Eight countersunk M3 screws sit round each end of a robot's forearm pipe, their heads centred 5.5 mm from the pipe's end face and about Ø7.3 over the countersinks. They need a cover that keeps out spatter and splashes and comes off by hand for service. The seat is Ø69 and runs 10 mm back from the end face to a step up to the Ø71 pipe; the next piece, Ø71 or more, closes the other side. Nothing turns here. The cover is fitted after the screws, from the pipe. Make 600 a year.

A plain elastic ring does this without fasteners. NBR stands oil and comes as extruded sleeve, so each band is simply cut to length, with no mould.

The bore is Ø66 on a Ø69 seat, a stretch of 4.5%. Extruded sleeve needs that much, since its bore at this size can be 1 to 2 mm out either way: with a bore of Ø68.2, a stretch of 1.2%, a band more than 0.8 mm over would sit loose and let splashes in. Even 2 mm over, the Ø66 band grips the seat with 1.5%, and the ring can still be rolled back over the pipe to reach the screws. Held at this stretch, plain NBR would crack in time in the ozone of a welding arc, so the sleeve is of NBR blended with PVC, which stands ozone as well as oil.

The band is cut 10.2 mm long, and the stretch narrows it to 10 mm, the full seat. The countersinks reach from 1.8 to 9.2 mm behind the end face, so 1.8 mm of rubber bears beyond them at the pipe's end and about 0.8 mm at the step. The step and the next piece keep the band from creeping.

The outside is Ø69.8 before fitting, which makes the wall 1.9 mm. It stands about 0.9 mm above the pipe, enough to push at with a thumb.

The part in CadQuery (millimetres):

```python
"""Pipe band."""

import cadquery as cq

flange_d = 69
PIPE_BAND = 10  # the seat's length
PIPE_BAND_STRETCH = 3  # the bore of extruded sleeve can be 2 over
PIPE_BAND_WALL = 1.9
PIPE_BAND_EXTRA = 0.2  # the stretch narrows the band by this much

bore = flange_d - PIPE_BAND_STRETCH
result = (
    cq.Workplane("XY")
    .circle(bore / 2 + PIPE_BAND_WALL)
    .circle(bore / 2)
    .extrude(PIPE_BAND + PIPE_BAND_EXTRA)
)
```
